A telescopic boom is pushed by a cylinder whose rod ends in an eye, 20 mm thick and 40 mm across with a 16.5 mm hole. It sits midway between two 6 mm steel plates that stand 70 mm apart, and an M16 bolt passes through all three. The cylinder pushes with up to 21.4 kN, and the bolt alone would bend. Two of these parts, one on each side of the eye, fill the gaps and must stiffen the bolt, which is tightened to about 70 kN. Outdoor use; 120 a year.

Clamped hard, bolt, eye and spacers act as one thick beam, so the outside diameter is what counts. Each plate takes 10.7 kN, and at the eye's face, 28 mm from the plate's middle, that makes 300 N m. A ring of 34 mm outside and 16.5 mm bore has a section modulus of about 3,650 mm³, so it bends with 82 MPa. The bolt's 70 kN press its 694 mm² with 101 MPa, so the joint doesn't open. A 25 mm ring would see both stresses rise to some 490 MPa together, past the steel's 355. At 34 mm it also bears fully on the 40 mm eye. The length is the gap, (70 − 20) / 2 = 25 mm. I turn it from S355 bar, because both faces must be square for the clamping to be even. The outer edges have 0.4 mm chamfers, and zinc keeps rust off.

The model, in build123d:

```python
"""Eye spacer."""

from functools import cache
from build123d import *

LEAD_IN = 0.8
STAGE_1 = (100, 70)
ROD_EYE_T = 20


def outline(points):
    """A closed outline through corners (x, y) or (x, y, radius)."""
    corners = [p[:2] for p in points]
    if sum(a[0] * b[1] - b[0] * a[1] for a, b in zip(corners, corners[1:] + corners[:1])) < 0:
        corners.reverse()
    with BuildSketch() as sketch:
        Polygon(*corners, align=None)
        for x, y, radius in (p for p in points if len(p) == 3):
            fillet(sketch.vertices().sort_by_distance((x, y, 0))[0], radius)
    return sketch.sketch


def turned(outside, bore=None):
    """The half section of a turned piece, from (diameter, z) corners of its outside and its bore, both with z rising."""
    bore = bore or [(0, outside[0][1]), (0, outside[-1][1])]
    return Plane.XZ * outline([(d / 2, z) for d, z in outside + bore[::-1]])


def eased(d, z0, z1, lead=LEAD_IN):
    """Corners of a cylinder with a chamfer at each end; a negative lead opens a bore's mouths."""
    return [(d - 2 * lead, z0), (d, z0 + abs(lead)), (d, z1 - abs(lead)), (d - 2 * lead, z1)]


@cache
def spacer(outside, bore, length):
    with BuildPart() as part:
        revolve(turned(eased(outside, 0, length, 0.4), [(bore, 0), (bore, length)]), Axis.Z)
    return part.part


result = spacer(34, 16.5, (STAGE_1[1] - ROD_EYE_T) / 2)
```
